- Sits between two neighbouring poles of a motor and presses their magnets apart, so that they stay in place while their adhesive cures, and after.
- Datum: the motor's axis and mid-core.
- Magnets: side faces radial, 11° to each side of the gap's middle, from 43 to 55 mm off the axis and 70 mm to each side of mid-core. Their inner edges have 1.2 mm chamfers.
- Outside: the yoke's bore, radius 55.
- Inside: the armature turns at radius 42.4. Keep 2 mm clear.
- Neighbouring poles are opposite, with 2.4 mWb each; the part must not short much of it.
- It is pushed in from one end. About 95 °C in service.
- 24,000 a year.

The gap is a wedge that widens outward, so the clip is a channel that opens the same way: a flat web 45 mm from the axis and two legs along the magnets' faces. The web clears the armature by 2.6 mm, and the legs end just short of the yoke.

Spring steel strip is cut and bent in a progressive die, across the rolling direction so that the bends don't crack. Each leg is set 4° wider when free, and this spreads the magnets once the clip is in. The inside bend radius is 2 mm, four times the thickness.

Spring steel is magnetic, so it is kept thin. At 0.5 x 120 mm and about 2 T it saturates with 0.12 mWb, so the two clips beside a pole short about a tenth of its flux at most. The 120 mm length presses on both magnets of each pole.

CAD program (build123d, mm):

```python
"""Magnet clip."""

import math
from build123d import *

MAGNET_ARC = 68
CLIP_T, CLIP_L, CLIP_BEND_R, CLIP_AT, CLIP_TIP = 0.5, 120, 2, 45, 54.97


def sin(angle):
    return math.sin(math.radians(angle))


def cos(angle):
    return math.cos(math.radians(angle))


def tan(angle):
    return math.tan(math.radians(angle))


def polar(r, angle):
    return r * cos(angle), r * sin(angle)


def outline(corners, plane=Plane.XY):
    """A closed figure; a corner (x, y, radius) is rounded."""
    if sum(a[0] * b[1] - b[0] * a[1] for a, b in zip(corners, [*corners[1:], corners[0]])) < 0:
        corners = corners[::-1]
    with BuildSketch(plane) as figure:
        Polygon(*[c[:2] for c in corners], align=None)
        for x, y, radius in (c for c in corners if len(c) == 3):
            fillet(figure.vertices().sort_by_distance((x, y, 0))[0], radius)
    return figure.sketch


def mirrored(half):
    """The corners of a figure that is symmetric about X, from those of its upper half."""
    return [*half, *[(c[0], -c[1], *c[2:]) for c in reversed(half)]]


CLIP_SPREAD = (90 - MAGNET_ARC) / 2

a, t = CLIP_SPREAD, CLIP_T
tip, back = polar(CLIP_TIP, a), CLIP_AT + t
outside = mirrored([tip, (CLIP_AT, CLIP_AT * tan(a), CLIP_BEND_R + t)])
inside = mirrored([(tip[0] + t * sin(a), tip[1] - t * cos(a)), (back, back * tan(a) - t / cos(a), CLIP_BEND_R)])
with BuildPart() as clip:
    extrude(outline([*outside, *reversed(inside)]), CLIP_L / 2, both=True)

result = clip.part
```
